Design the upright of a mantel clock's frame. Two stand between base and top rail, one at each side of a glass pane; 40,000 are needed a year.

From the column's own axis at its foot:
- The rail's underside is 155 up.
- The pane is 4 thick, in the middle of the depth. Its side edge stands 5.25 from the axis, toward the clock's middle, and needs room for the wood to move.
- Two 3 mm wood screws come up through the base, 6.5 in front of and behind the axis, and reach 20.7 into the column.
- Two 6 mm dowels come down from the rail at the same places, 18.5 into the column.
- To keep enough clear glass, stay within 17 of the axis on the pane's side. Front and back, stay within 20.

Someone leaning on the clock can put 100 N on one column. It should look like classic furniture, in rooms at 30 to 70% humidity.

One constant section suits wood best: I run a beech moulding along the grain, saw it to 155 and drill both ends in a jig. If the section is the same front and back, with the groove on the centre line, a column turned half round serves the other side. So the three reeds are repeated behind.

The section is 20.5 x 27. The groove is 4.5 wide and 6 deep: the glass enters by 5 and has 1 mm beyond its edge. Lips of 7.75 stand on either side of it at the face.

The dowel bores are 20 deep, 1.5 more than the dowel, for glue. They keep 3 mm of wood to the groove's corner and about 4 to the reeds. At the foot, 2.2 pilots go 21.5 deep, so the screws do not bottom. The 100 N is nothing to this section; the fixings set its size.

The model, in OpenSCAD:

```openscad
// Column.

$fn = 96;

COLUMN_L = 155;
COLUMN_W = 20.5;
COLUMN_D = 27;
COLUMN_SIDE = 20; // flat between the front and back reeds; the back is like the front
REED_W = 9.5;
REED_RISE = 2;
SIDE_REED_R = 5;
PANE_T = 4;
GROOVE_W = PANE_T + 0.5;
COLUMN_GROOVE = 6;
FIXING_Y = 6.5; // two dowels above and two screws below each column
WOOD_DOWEL_D = 6;
WOOD_DOWEL_L = 25;
DOWEL_IN_RAIL = 6.5;
COLUMN_BORE = WOOD_DOWEL_L - DOWEL_IN_RAIL + 1.5;
PILOT_D = 2.2;
PILOT_DEEP = 21.5;
eps = 0.01;

// Points of a clockwise arc of radius r from a up to, but without, b.
function arc(a, b, r) =
    let (
        chord = b - a,
        half = asin(norm(chord) / 2 / r),
        normal = [-chord.y, chord.x] / norm(chord),
        centre = (a + b) / 2 - normal * r * cos(half),
        middle = atan2(normal.y, normal.x),
        steps = ceil($fn * half / 180)
    )
    [for (i = [0 : steps - 1])
        let (t = middle + half - 2 * half * i / steps)
        centre + r * [cos(t), sin(t)]];

// A drilled hole from z = 0 down, with the point of the drill.
module blind_hole(d, deep) {
    rotate_extrude()
        polygon([[0, eps], [0, -deep - 0.3 * d], [d / 2, -deep], [d / 2, eps]]);
}

// Three reeds in front and behind, and the groove for the pane toward +x.
module column_blank() {
    side = COLUMN_W / 2;
    valley = COLUMN_D / 2 - REED_RISE;
    reed_r = (pow(REED_W / 2, 2) + pow(REED_RISE, 2)) / (2 * REED_RISE);
    reeds = concat(
        arc([-side, COLUMN_SIDE / 2], [-REED_W / 2, valley], SIDE_REED_R),
        arc([-REED_W / 2, valley], [REED_W / 2, valley], reed_r),
        arc([REED_W / 2, valley], [side, COLUMN_SIDE / 2], SIDE_REED_R),
        [[side, COLUMN_SIDE / 2]]
    );

    linear_extrude(COLUMN_L)
        difference() {
            polygon(concat(reeds, [for (p = reeds) -p]));
            translate([side, 0])
                square([2 * COLUMN_GROOVE, GROOVE_W], center = true);
        }
}

module column() {
    difference() {
        column_blank();
        for (y = [-FIXING_Y, FIXING_Y]) {
            translate([0, y, COLUMN_L])
                blind_hole(WOOD_DOWEL_D, COLUMN_BORE);
            translate([0, y, 0])
                rotate([180, 0, 0])
                    blind_hole(PILOT_D, PILOT_DEEP);
        }
    }
}

column();
```
